- Closes the right side of a mower's cutting deck and stops what the blades throw.
- Datum, with the deck set to a 30 mm cut: x forward, y left, z up from the ground.
- Blades: circle of 550 mm about x 52, y 0, cutting at z 30; their screws reach down to z 27.
- Deck sheet: underside at z 122. Its rear lip has its inner face at x −297 and hangs to z 83; its front lip, at x 407, hangs to z 95.
- An 8 mm rod along y, at x 388, z 103, carries a front flap and passes through this part.
- A stop at x 381 to 387, z 30 to 60 brings in up to 1,900 N rearward from the flap.
- Room outward: y −272 behind x −90, y −282 from there to x −60, y −288 ahead of that.
- Stones, wet grass. 600 a year.

The blades come nearest at x 52, so the inner face lies at y −281 there, 6 mm outside their circle. Towards the rear the frame leaves less room. Two bends of 15°, at x −90 and x −30, bring the outer face in from y −284 to y −268. The blade circle has already curved away there.

S235 sheet 3 mm thick welds to the deck and takes the flap's push in its own plane. Laser cutting gives the outline and the 8.5 mm rod hole, and the brake makes the two bends.

The lower edge is at z 24, below blades and screws, so a stone leaving level meets steel. The lower corners are cut back 12 mm and rounded, 15 mm at the rear and 8 mm at the front, so that they slide over bumps. The end edges butt against the deck's lips. Small radii on the upper corners clear the bends of those lips.

The part in FreeCAD (millimetres):

```python
"""Right skirt."""

import math

import FreeCAD as App
import Part
from FreeCAD import Vector

DECK_TOP, DECK_T, DECK_REAR, DECK_FRONT, DECK_LIP = 125, 3, -300, 410, (42, 30)  # lips: rear, front
DECK_Y, DECK_NARROW, DECK_TAPER, SKIRT_BOTTOM = 284, 268, (-90, -30), 24  # taper
DECK_UNDER = DECK_TOP - DECK_T
FLAP_ROD_AT = (388, 103)
FLAP_ROD_D = 8


def outline(*corners):
    """A polygon; a third number rounds that corner."""
    points = [Vector(c[0], c[1], 0) for c in corners]
    bends = []  # start, middle and end of each corner
    for i, (x, y, *radius) in enumerate(corners):
        p = points[i]
        if not radius:
            bends.append((p, None, p))
            continue
        r = radius[0]
        u = (points[i - 1] - p).normalize()
        v = (points[(i + 1) % len(points)] - p).normalize()
        half = u.getAngle(v) / 2
        reach = r / math.tan(half)
        middle = p + (u + v).normalize() * (r / math.sin(half) - r)
        bends.append((p + u * reach, middle, p + v * reach))
    edges = []
    for i, (start, middle, end) in enumerate(bends):
        edges.append(Part.LineSegment(bends[i - 1][2], start).toShape())
        if middle is not None:
            edges.append(Part.Arc(start, middle, end).toShape())
    return Part.Face(Part.Wire(edges))


rear, front = DECK_REAR + DECK_T, DECK_FRONT - DECK_T

# The section of the sheet; the inside radius is one thickness
bend = math.atan2(DECK_Y - DECK_NARROW, DECK_TAPER[1] - DECK_TAPER[0])
m = DECK_T / 2 * math.tan(bend / 2)
section = outline(
    (rear, -DECK_NARROW),
    (DECK_TAPER[0] - m, -DECK_NARROW, DECK_T),
    (DECK_TAPER[1] - m, -DECK_Y, 2 * DECK_T),
    (front, -DECK_Y),
    (front, -DECK_Y + DECK_T),
    (DECK_TAPER[1] + m, -DECK_Y + DECK_T, DECK_T),
    (DECK_TAPER[0] + m, -DECK_NARROW + DECK_T, 2 * DECK_T),
    (rear, -DECK_NARROW + DECK_T),
)
skirt = section.extrude(Vector(0, 0, DECK_TOP))

shape = outline((rear, DECK_UNDER, 4), (rear, DECK_TOP - DECK_LIP[0]), (rear + 12, SKIRT_BOTTOM, 15), (front - 12, SKIRT_BOTTOM, 8), (front, DECK_TOP - DECK_LIP[1]), (front, DECK_UNDER, 4))
shape.rotate(Vector(0, 0, 0), Vector(1, 0, 0), 90)
skirt = skirt.common(shape.extrude(Vector(0, -(DECK_Y + 1), 0)))

x, z = FLAP_ROD_AT
skirt = skirt.cut(Part.makeCylinder((FLAP_ROD_D + 0.5) / 2, DECK_Y + 1, Vector(x, 0, z), Vector(0, -1, 0)))

result = skirt.removeSplitter()
Part.show(result)
```
